The eyes of a toy robot are one glowing green piece behind a window in its helmet.

Datum: the lamp's axis where it crosses the joint between front and rear helmet; x across, z up, y forward.
- Window: within x ±14.7, from z −7.9 to +6.5.
- The front helmet has two pegs, 2 mm across, at x ±6.5, z +10.9. They stand on pads at y 9.2 and end at y 7.2.
- Helmet walls leave 16.9 mm to each side and 14.3 mm forward on the centre line; in the window the part may reach y 15.
- The 5 mm lamp ends at y 5.6.
- The rear helmet can support the part from behind: four ribs end at y 2.9, at x ±13.4 to 16.2, z −5.1 and +3.5; a prop ends at y 11.65, at z +5.1.
- A thumb pushes with 50 N.
- 200,000 a year, from a mould without slides if possible.

One lamp has to light a window nearly 30 mm wide, so the piece is a curved shell that wraps round it. It is moulded in translucent green polystyrene with walls of about 1.3 to 1.5 mm in the roof and most of the front. They thin to 1.1 mm at the lower edge in front, and thicken to 2 mm round the sides. Outside, flat facets, each 16° of the curve wide, break up the lamp's image. A plain flat pad, 5 mm wide on its face, crosses the middle.

The shell's rear edges lie at y 3, just 0.1 mm in front of the four ribs. Once the shell gives by that much, a thumb's push goes into the rear helmet and spares the cement.

A tab 18 mm wide and 1.2 mm thick stands up behind the helmet's brow. Its two 2.15 mm holes drop over the pegs and are cemented there.

The bottom is open, and so is the roof under the tab. The core fills both openings, so the tool needs no slide.

The part in build123d (millimetres):

```python
"""Visor. Here x (u) is across, y (v) is up and z (w) is forward; the brief's datum lies at (0, 190.5, 0)."""

import functools
import math
from itertools import accumulate
from build123d import *

DRAFT = 1.0  # degrees, on ribs, bosses and steps
LEAN = math.tan(math.radians(1.4))  # draft of the shells' skins
SHUT_OFF = 3.5  # degrees, on the edges of windows where the mould's halves shut on each other
centred = lambda rows: tuple((v, -half, half, depth, full) for v, half, depth, full in rows)
mirrored = lambda half: half + [(-u, v) for u, v in half[::-1]]
VISOR_ROWS = [(182.3, 15.5, 13), (186.4, 16.3, 13.7), (190.5, 16.6, 14), (194.6, 16.5, 13.8), (198.7, 16, 13.2)]  # v, half width, depth
VISOR_BRIDGE, BRIDGE_W = mirrored([(2.8, 185.3), (2.8, 191.1)]), 14.4
VISOR_PEGS, VISOR_TAB = [(6.5, 201.4), (-6.5, 201.4)], (8, 9.2)
VISOR_EDGE = 3


@functools.cache
def eased(rows, grow=0.0):
    """Rows at even steps on curves that never overshoot the given ones, moved out by grow (in, if it is negative)."""
    steps = [math.hypot(b[0] - a[0], max(abs(q - p) for p, q in zip(a[1:4], b[1:4]))) for a, b in zip(rows, rows[1:])]
    rates = [[(q - p) / h for p, q in zip(a, b)] for a, b, h in zip(rows, rows[1:], steps)]
    slopes = [rates[0], *([2 * p * q / (p + q) if p * q > 0 else 0 for p, q in zip(a, b)] for a, b in zip(rates, rates[1:])), rates[-1]]
    starts, count, out = [0, *accumulate(steps)], 2 * len(rows) - 1 if len(rows) > 3 else 3, []

    def at(s):
        k = min(sum(s >= x for x in starts[1:]), len(steps) - 1)
        t, h = (s - starts[k]) / steps[k], steps[k]
        return [(1 + 2 * t) * (1 - t) ** 2 * a + t * (1 - t) ** 2 * h * p + t * t * (3 - 2 * t) * b + t * t * (t - 1) * h * q for a, b, p, q in zip(rows[k], rows[k + 1], slopes[k], slopes[k + 1])]

    for i in range(count):
        s = starts[-1] * i / (count - 1)
        row, before, after = at(s), at(max(s - 2, 0)), at(min(s + 2, starts[-1]))
        tilts = [math.atan2(way * (after[j] - before[j]), after[0] - before[0]) for j, way in ((1, -1), (2, 1), (3, 1))]
        rise = -sum(math.sin(t) ** 3 for t in tilts) / (sum(math.sin(t) ** 2 for t in tilts) + 0.05)
        end = (2 * i / (count - 1) - 1) ** (5 if count > 3 else 1)
        rise += abs(end) * (math.copysign(1, end) - rise)
        wider = [grow * (1 + rise * math.sin(t)) / math.cos(t) for t in tilts]
        out.append((row[0] + grow * rise, row[1] - wider[0], row[2] + wider[1], row[3] + wider[2], row[4]))
    return out


def arch(u0, u1, depth, full, foot=0.0, lean=LEAN):
    """Poles of the curve over a row, from u1 to u0."""
    mid, half, knee = (u0 + u1) / 2, (u1 - u0) / 2, foot + full * (depth - foot)
    side = [(half, foot), (half - lean * (knee - foot), knee), (full * (half - lean * (knee - foot)), depth)]
    return [(mid + u, w) for u, w in side] + [(mid - u, w) for u, w in side[::-1]]


def bulge(rows, grow=0.0, past=1.0, seam=lambda v: 0):
    """Half a sculpted body, lofted through its rows. It starts a little past the parting and leans in everywhere, its ends too."""
    rows, wires = eased(rows, grow), []
    for i, (v, u0, u1, depth, full) in enumerate(rows):
        tip = LEAN * (1 - 2 * i / (len(rows) - 1))
        poles = [Vector(u, v + tip * w, w) for u, w in arch(u0, u1, depth, full, seam(v) - past)]
        wires.append(Wire([Edge.make_bspline(poles, [0, 0, 0, 0, 1, 1, 2, 2, 2, 2], 3), Edge.make_line(poles[-1], poles[0])]))
    return Solid.make_loft(wires)


def points_of(outline):
    return [p for stroke in outline for p in (stroke if isinstance(stroke, list) else [stroke])]


def inset(points, by):
    """The corners of an outline, moved inward; by is one size, or one for each corner."""
    ring = [Vector(*p) for p in points]
    way = math.copysign(1, sum(a.cross(b).Z for a, b in zip(ring, ring[1:] + ring[:1])))
    inward = [Vector(0, 0, way).cross(b - a).normalized() for a, b in zip(ring, ring[1:] + ring[:1])]
    moved = [p + (m + n) * (d / (1 + m.dot(n))) for p, m, n, d in zip(ring, inward[-1:] + inward, inward, by if isinstance(by, list) else [by] * len(ring))]
    return [(p.X, p.Y) for p in moved]


def wire(outline, points):
    """The outline's lines and curves, drawn through these points."""
    edges, k = [], 0
    for stroke in outline:
        n = len(stroke) if isinstance(stroke, list) else 1
        if n > 1:
            edges.append(Edge.make_spline([Vector(*p) for p in points[k : k + n]], parameters=list(range(n))))
        k += n
        edges.append(Edge.make_line(points[k - 1], points[k % len(points)]))
    return Wire(edges)


def stack(outline, *levels):
    """An outline drawn at several levels (w, inset), joined by straight faces."""
    return Solid.make_loft([wire(outline, [(*p, w) for p in inset(points_of(outline), by)]) for w, by in levels], ruled=True)


def prism(outline, w0, w1, draft=DRAFT):
    """The outline at w0, drawn out to w1. It narrows on the way, or widens if the draft is negative."""
    return stack(outline, (w0, 0), (w1, abs(w1 - w0) * math.tan(math.radians(draft))))


def box(u0, u1, v0, v1):
    return [(u0, v0), (u1, v0), (u1, v1), (u0, v1)]


def post(at, w0, w1, d, draft=0.0):
    """A round of diameter d at w0, drawn out to w1. It narrows on the way, or widens if the draft is negative."""
    place, length = Plane((*at, w0), x_dir=(0.6, 0.8, 0), z_dir=(0, 0, w1 - w0)), abs(w1 - w0)
    return Solid.make_cone(d / 2, d / 2 - length * math.tan(math.radians(draft)), length, place) if draft else Solid.make_cylinder(d / 2, length, place)


def visor_room(wall=1.3):
    rows = [(VISOR_ROWS[0][0] - 3, *VISOR_ROWS[0][1:]), *VISOR_ROWS[1:]]
    return bulge(centred([(v - wall * (k == 4), half - wall - 0.2, depth - wall - 0.2, 0.53) for k, (v, half, depth) in enumerate(rows)]))


def visor_notch():
    """The roof is open under the tab, for the core."""
    return prism(box(-9.55, 9.55, 196, 204.8), 0, VISOR_TAB[0], SHUT_OFF)


corners = [(half * math.sin(a), v + (0.02 if k == 0 else -0.02 if k == 4 else 0) * depth * math.cos(a), depth * math.cos(a))
           for k, (v, half, depth) in enumerate(VISOR_ROWS) for a in (math.radians(n) for n in range(-96 + 8 * (k % 2), 97, 16))]
with BuildPart() as visor:
    ConvexPolyhedron(corners, align=Align.NONE)
    add([prism(mirrored([(9, 197), (9, 202.4), (7.6, 203.8)]), *VISOR_TAB), prism(VISOR_BRIDGE, BRIDGE_W - 1.4, BRIDGE_W, 12)])
    add([visor_room(), visor_notch(), *(post(at, VISOR_TAB[0] - 1, VISOR_TAB[1] + 1, 2.15) for at in VISOR_PEGS)], mode=Mode.SUBTRACT)
    split(bisect_by=Plane.XY.offset(VISOR_EDGE))

result = visor.part
```
